The second stage of an air ejector needs its mixing nozzle and diffuser: about 6 Nl/s passes in all, and the part stands in a chamber at up to 75 kPa of vacuum. Zero is its upstream end, where the previous nozzle plugs in with a 14.75 mm spigot, 6 mm long, with a 1.5 mm O-ring; that nozzle has flats 15 mm apart, barbs 2 mm wide spanning 16.7 mm that start 10.8 mm ahead of zero, and a 4.3 mm outlet at 17.5 mm. A rubber valve sleeve lies inside from 6.3 to 19.8 mm: its ring, 3 mm long, has two V notches, 3.6 mm wide and 1.5 mm deep, and its two flaps cover the last 9 mm, a quarter turn from the notches. At 50 mm a holder's socket of 15.1 mm begins, 6.3 mm deep, with two spring tabs reaching 13 mm back. Everything slides through an 18.5 mm bore.

Air must enter behind the flaps, so two windows, 8 × 5.5 mm, open opposite each other at 15 mm. A 1.2 mm bar down the middle of each carries the shut flap, which 75 kPa would otherwise push into the opening. Two pointed keys fit the valve's notches. They turn it into line and stop it at depth.

The bell starts at 20.5 mm and narrows from 9 to 6 mm, 2.5 times the area of a 3.8 mm bore upstream. After a nearly straight length, the diffuser opens from 32 mm on, at 5° a side, to 10.4 mm at the end. The outside follows it as a waist, so the wall stays near 2.3 mm and the PA6-GF30 moulding cools evenly.

Both joints latch. Two tabs, 13 mm long and 5.8 mm wide, reach over the previous nozzle's barbs. At the other end an O-ring spigot enters the holder, and two fins along the waist carry barbs for its tabs.

The model, in build123d:

```python
"""Last nozzle."""

from math import radians, tan
from build123d import *

WALL = 2.5
RIB = 2
DRAFT, POCKET_DRAFT, WINDOW_DRAFT = 0.5, 1, 3
CORNER_R = 0.6  # inside corners
LEAD_IN = 0.4
LONG_LEAD_IN = 1  # on edges that go into the housing blind
PLAY = 0.3  # end room for the valve sleeve and the barbs, and the fins' setback
GLAND_W = 2
GLAND_R = 0.3
GLAND_LAND = 2  # from a spigot's end to its groove
CARTRIDGE_D = 18
SLEEVE_D, SLEEVE_LEAD_L = 15.1, 1
SPIGOT_D, SPIGOT_L, SPIGOT_GLAND_D = 14.75, 6, 12.6
SHOULDER_T, SHOULDER_FLATS = 3, 15  # the flats clock the tabs
WINDOW_W, WINDOW_L, WINDOW_R = 8, 5.5, 1
WINDOW_BAR = 1.2  # keeps the shut flap from being sucked into its window
TAB_W, TAB_L, TAB_SPAN, TAB_BAR_L = 5.8, 13, 15.3, 2
BARB_W, BARB_L, BARB_LAND, BARB_SPAN = 2, 2.5, 0.5, 16.7  # each catches 0.6 deep
LATCH_W, LATCH_PLAY = 2.8, 0.2  # the window in a tab
LAST_L, LAST_SLEEVE_L, LAST_WINDOW_Z = 56, 20.5, 15
LAST_BELL_D, LAST_BELL_L = 9, 3.5
LAST_BORE_D, DIFFUSER_Z, LAST_EXIT_D = 6, 32, 10.4
WAIST_D, WAIST_Z, WAIST_END_D = 10.6, 24.5, 13.4
KEY_W, KEY_TIP_W, KEY_TIP_L, KEY_SPAN = 3.6, 1.2, 1.5, 12.8  # two pointed keys clock the flap sleeve and stop it
BLEND_R = 2
FLAP_RING_L = 3
FLAP_Z = SPIGOT_L + PLAY
UP = (Align.CENTER, Align.CENTER, Align.MIN)


def lean(depth, angle=DRAFT):
    """How far a drafted wall leans over that depth."""
    return depth * tan(radians(angle))


def section(*corners):
    """The half section of a round feature, from (diameter, z) corners; a third number rounds that corner."""
    with BuildSketch(Plane.XZ) as half:
        Polygon(*[(d / 2, z) for d, z, *_ in corners], align=None)
        for d, z, *radius in corners:
            if any(radius):
                fillet(half.vertices().sort_by_distance((d / 2, z, 0))[0], *radius)
    return half.sketch


def sleeve_bore(depth, d=SLEEVE_D, lead=LEAD_IN, corner=CORNER_R):
    """The half section of the drafted bore that takes a spigot."""
    return section((0, 0), (d + 2 * lead, 0), (d - 2 * lean(SLEEVE_LEAD_L), SLEEVE_LEAD_L), (d - 2 * lean(depth), depth, corner), (0, depth))


def latched_spigot(shoulder):
    """A spigot with its O-ring groove, the shoulder that it stands on, and the two barbs that a sleeve's tabs click over."""
    back, end = shoulder - SHOULDER_T, shoulder + SPIGOT_L
    groove, catch, root = end - GLAND_LAND, shoulder - TAB_L + TAB_BAR_L + LATCH_PLAY, SPIGOT_D / 2 - PLAY
    with BuildPart() as spigot:
        revolve(section((0, back), (CARTRIDGE_D - 2 * LONG_LEAD_IN, back), (CARTRIDGE_D, back + LONG_LEAD_IN), (CARTRIDGE_D, shoulder), (SPIGOT_D, shoulder),
                        (SPIGOT_D, groove - GLAND_W), (SPIGOT_GLAND_D, groove - GLAND_W, GLAND_R), (SPIGOT_GLAND_D, groove, GLAND_R),
                        (SPIGOT_D, groove), (SPIGOT_D, end - LEAD_IN), (SPIGOT_D - 2 * LEAD_IN, end), (0, end)), Axis.Z)
        Box(SHOULDER_FLATS, 2 * CARTRIDGE_D, end, align=UP, mode=Mode.INTERSECT)
        with BuildSketch(Plane.XZ):
            Polygon((root, catch), (BARB_SPAN / 2, catch), (BARB_SPAN / 2, catch + BARB_LAND), (root, catch + BARB_L), align=None)
            mirror(about=Plane.YZ)
        extrude(amount=BARB_W / 2, both=True)
    return spigot.part


def between_tabs():
    """The room between a sleeve's two tabs, which widens toward their tips."""
    root, tip = TAB_SPAN / 2 - lean(SLEEVE_LEAD_L), TAB_SPAN / 2 + lean(2 * TAB_L)
    with BuildPart() as room:
        with BuildSketch(Plane.YZ):
            Polygon((-tip, -2 * TAB_L), (tip, -2 * TAB_L), (root, SLEEVE_LEAD_L), (-root, SLEEVE_LEAD_L), align=None)
        extrude(amount=CARTRIDGE_D, both=True)
    return room.part


def latch_tabs():
    """Two spring tabs that reach out of a sleeve's mouth, each with a window for a barb. Lifting both frees the joint."""
    with BuildPart() as tabs:
        with BuildSketch(Plane.XZ) as outline:
            with Locations((0, -TAB_L)):
                Rectangle(TAB_W, TAB_L + SLEEVE_LEAD_L, align=(Align.CENTER, Align.MIN))
            fillet(outline.vertices().group_by(Axis.Y)[0], WINDOW_R)
            with Locations((0, TAB_BAR_L - TAB_L)):
                RectangleRounded(LATCH_W, BARB_L + 2 * PLAY, GLAND_R, align=(Align.CENTER, Align.MIN), mode=Mode.SUBTRACT)
        extrude(amount=CARTRIDGE_D, both=True)
        revolve(section((0, -TAB_L), (CARTRIDGE_D - 2 * LEAD_IN, -TAB_L), (CARTRIDGE_D, SLEEVE_LEAD_L - TAB_L), (CARTRIDGE_D, SLEEVE_LEAD_L), (0, SLEEVE_LEAD_L)), Axis.Z, mode=Mode.INTERSECT)
        add(between_tabs(), mode=Mode.SUBTRACT)
    return tabs.part


def windows(z):
    """Two suction windows, above and below, that widen outward. A bar along the middle of each carries its flap."""
    with BuildPart() as pair:
        with BuildSketch(Plane.XZ.offset(CARTRIDGE_D / 2)):
            with Locations((0, z)):
                with GridLocations((WINDOW_W + WINDOW_BAR) / 2, 0, 2, 1):
                    RectangleRounded((WINDOW_W - WINDOW_BAR) / 2, WINDOW_L, WINDOW_R)
        extrude(amount=-WALL - WINDOW_R, taper=WINDOW_DRAFT)
        mirror(about=Plane.XZ)
    return pair.part


web, throat, shoulder = LAST_SLEEVE_L + RIB, LAST_SLEEVE_L + LAST_BELL_L, LAST_L - SPIGOT_L
tail, key_z = shoulder - SHOULDER_T, FLAP_Z + FLAP_RING_L
with BuildPart() as nozzle:
    revolve(section((0, 0), (CARTRIDGE_D, 0), (CARTRIDGE_D, web), (WAIST_D, WAIST_Z, BLEND_R), (WAIST_D, DIFFUSER_Z), (WAIST_END_D, tail), (0, tail)), Axis.Z)
    add(latched_spigot(shoulder))
    with BuildSketch(Plane.XZ):  # two fins stiffen the waist and carry the barbs
        front, back = CARTRIDGE_D / 2 - PLAY, SPIGOT_D / 2 - PLAY
        Polygon((0, web), (front, web), (back, shoulder - TAB_L), (back, tail), (0, tail), align=None)
        mirror(about=Plane.YZ)
    extrude(amount=BARB_W / 2, both=True)
    revolve(sleeve_bore(LAST_SLEEVE_L), Axis.Z, mode=Mode.SUBTRACT)
    add(latch_tabs())
    add(windows(LAST_WINDOW_Z), mode=Mode.SUBTRACT)

    # Two pointed keys between the windows
    for side in (-1, 1):
        for z, w in ((key_z - KEY_TIP_L, KEY_TIP_W), (key_z, KEY_W), (LAST_SLEEVE_L, KEY_W + 2 * lean(LAST_SLEEVE_L - key_z, POCKET_DRAFT))):
            inner, outer = KEY_SPAN / 2 - lean(z - key_z, POCKET_DRAFT), (SLEEVE_D + CARTRIDGE_D) / 4
            with BuildSketch(Plane.XY.offset(z)):
                with Locations((side * (inner + outer) / 2, 0)):
                    Rectangle(outer - inner, w)
        loft(ruled=True)

    # Bell mouth, mixing bore and diffuser
    revolve(section((0, LAST_SLEEVE_L), (LAST_BELL_D, LAST_SLEEVE_L), (LAST_BORE_D, throat), (LAST_BORE_D + 2 * lean(DIFFUSER_Z - throat), DIFFUSER_Z),
                    (LAST_EXIT_D, LAST_L), (0, LAST_L)), Axis.Z, mode=Mode.SUBTRACT)

result = nozzle.part
```
